When a 4.5 t boat hangs from a crane, the pull at each lifting lug must pass the plastic deck and reach the structure below. This part takes an M16 tie bolt that comes straight down through the deck and reaches 29 mm below its underside, 30 mm out from an upright plate. The plate is 25 mm polypropylene. It has four metal bushes, 32 mm outside and 17 mm bore, in a level row at 60 mm pitch, centred on the tie bolt and 50 mm below the deck. The part may touch the deck's underside. The worst upward pull is 22 kN. On some plates a second one stands back to back with the first, on the same bolts. Damp salt air; 36 a year.

The pull of 22 kN has to turn from one vertical bolt into four level ones, which asks for a solid lump with threads. I saw it from 6061-T6 bar, 240 x 100 x 60 mm, then drill and tap it.

Four 17 mm holes run through the 60 mm thickness to match the bushes. Shared evenly, the plastic behind them bears 22,000 / (4 x 32 x 25) = 6.9 MPa, which it can take for the length of a lift.

The M16 thread enters the top edge at mid-thickness, 30 mm from the plate. It is 42 mm deep, so the 29 mm of bolt never bottoms. It ends level with the tops of the two inner cross holes, with about 15 mm of metal between it and each.

Because the pull stands off the plate, it tries to tip the block. With 50 mm from the bolt row to the top edge, 22 x 30 / 50 = 13 kN is shared by four M16 bolts.

The part in CadQuery (millimetres):

```python
"""Tie block. Its face against the plate is z = 0, and y is up."""

import cadquery as cq

TIE_BLOCK = (240, 100, 60)
TIE_BOLTS = 60

bar = (
    cq.Workplane("XY")
    .box(*TIE_BLOCK, centered=(True, True, False))
    .faces(">Z")
    .workplane(centerOption="CenterOfBoundBox")
    .rarray(TIE_BOLTS, 1, 4, 1)
    .hole(17)
    .faces(">Y")
    .workplane(centerOption="CenterOfBoundBox")
    .hole(16, 42)  # M16
)

result = bar
```
